Background: a six-rotor crop-spraying drone has its electronics on a deck in the middle. This cover keeps sun, rain and chemical mist off them. Heights are from the arms' axis plane.

- Below it is a twelve-sided shell whose rim rises to +14 mm. At height 0 the rim's outer flats lie 188.7 mm from the centre at the arms and 180.7 mm between them.
- Six M3 threaded inserts sit in that shell at +7.5 mm, midway between arms.
- Six 40 mm arms leave at 60° spacing through 48 mm rubber grommets centred at height 0. A 10 mm lead grommet lies at the same height, 48 mm to one side of one flat's middle.
- Electronics reach +47 mm at the centre, and +43 mm at 165 mm out.
- An antenna mast over one arm limits the radius to 200 mm. Its 56 mm head, at about +160 mm, reaches in to 184 mm.
- A 2.4 GHz receiver works underneath.
- It must lift off without disturbing the arms.
- 1,000 a year.

The cover carries almost no load, but it must pass radio and stand sunlight. That rules out metal and points to ASA, injection moulded with a 2 mm wall and painted.

The skin follows the shell's twelve flats with rounded edges of 20 mm radius. Its inside clears the rim by 0.3 mm, and it laps the rim by the full 14 mm, so water running down the outside drips off below the joint. I use no gasket; mist is kept out only by this lap.

The lower edge lies on the arms' axis plane. Each grommet is then half in this part and half in the shell, and the cover lifts straight up. The antenna's head overhangs it by 7 mm, so once the cover is clear of the electronics, and before it has risen 100 mm, it must be moved away from the mast. The mould's core forms these notches. The sides lean in by about 1.1 mm over their first 40 mm, which is draft for the mould, and the crown closes at +90 mm, well above the electronics. Six 3.4 mm holes for the M3 screws are drilled in a jig, square to the leaning flats.

The model, in FreeCAD:

```python
"""Canopy."""

import FreeCAD as App
import Part
from FreeCAD import Vector
import math

CLEAR = {3: 3.4, 4: 4.5, 5: 5.5}  # clearance holes
ARM_ANGLES = [30 + 60 * k for k in range(6)]
SIDE_ANGLES = [60 * k for k in range(6)]
HUB_ARM_FLAT, HUB_SIDE_FLAT, HUB_EDGE_R = 171, 163, 20
HUB_ROWS = [(-32, 0.82), (-24, 0.996), (0, 1.0), (40, 0.993), (58, 0.84), (70, 0.42)]  # height, share of the full outline
SHELL_WALL = 2.0
CANOPY_SCREW_Z = 7
ARM_PORT_D = 48
ANTENNA_PORT_D = 10
ANTENNA_PORT_Y = -48


def sin(degrees):
    return math.sin(math.radians(degrees))


def cos(degrees):
    return math.cos(math.radians(degrees))


def polar(radius, angle, across=0.0):
    return radius * cos(angle) - across * sin(angle), radius * sin(angle) + across * cos(angle)


def hub_corners(arm_flat, side_flat):
    """Twelve corners: a narrow flat at each arm and a wide one between arms."""
    half = (side_flat - arm_flat * cos(30)) / sin(30)
    return [polar(arm_flat, angle, way * half) for angle in ARM_ANGLES for way in (-1, 1)]


def faceted(rings):
    """A solid with flat faces through rings of corners, each ring given as height and points."""
    rings = [[Vector(x, y, z) for x, y in points] for z, points in rings]
    sides = [[low[k - 1], low[k], high[k], high[k - 1]] for low, high in zip(rings, rings[1:]) for k in range(len(low))]
    faces = [Part.Face(Part.makePolygon(corners + corners[:1])) for corners in (rings[0][::-1], *sides, rings[-1])]
    return Part.Solid(Part.Shell(faces))


def placed(x, y, z, axis=Vector(0, 0, 1), angle=0):
    return App.Placement(Vector(x, y, z), App.Rotation(axis, angle))


Y_AXIS, Z_AXIS = Vector(0, 1, 0), Vector(0, 0, 1)
SCREW_FLAT_TILT = math.degrees(math.atan((1 - HUB_ROWS[3][1]) * HUB_SIDE_FLAT / HUB_ROWS[3][0]))
CANOPY_SEATS = [
    placed(0, 0, 0, Z_AXIS, angle)
    * placed(HUB_SIDE_FLAT, 0, 0, Y_AXIS, 90 - SCREW_FLAT_TILT)
    * placed(-CANOPY_SCREW_Z, 0, HUB_EDGE_R)
    for angle in SIDE_ANGLES
]
PORT_START = 8  # from the hub's core to where a port begins
ARM_PORTS = [placed(0, 0, 0, Z_AXIS, angle) * placed(HUB_ARM_FLAT + PORT_START, 0, 0, Y_AXIS, 90) for angle in ARM_ANGLES]
ANTENNA_ARM = 4
ANTENNA_PORT = placed(0, 0, 0, Z_AXIS, SIDE_ANGLES[ANTENNA_ARM + 1]) * placed(HUB_SIDE_FLAT + PORT_START, ANTENNA_PORT_Y, 0, Y_AXIS, 90)
SPLIT_PORTS = [*((port, ARM_PORT_D) for port in ARM_PORTS), (ANTENNA_PORT, ANTENNA_PORT_D)]  # half in each shell, so the canopy lifts off alone


def hub_skin(radius):
    """The hub's faceted body with rounded edges."""
    core = faceted([(z, hub_corners(HUB_ARM_FLAT * share, HUB_SIDE_FLAT * share)) for z, share in HUB_ROWS])
    return core.makeOffsetShape(radius, 1e-4, join=0)


drilled = True

p = hub_skin(HUB_EDGE_R).cut(hub_skin(HUB_EDGE_R - SHELL_WALL))
p = p.common(Part.makeBox(500, 500, 200, Vector(-250, -250, 0)))
for port, diameter in SPLIT_PORTS:
    cutter = Part.makeCylinder(diameter / 2, 20)
    p = p.cut(cutter.transformed(port.toMatrix()))
if drilled:
    for seat in CANOPY_SEATS:
        cutter = Part.makeCylinder(CLEAR[3] / 2, 8, Vector(0, 0, -4))
        p = p.cut(cutter.transformed(seat.toMatrix()))

result = p
Part.show(result)
```
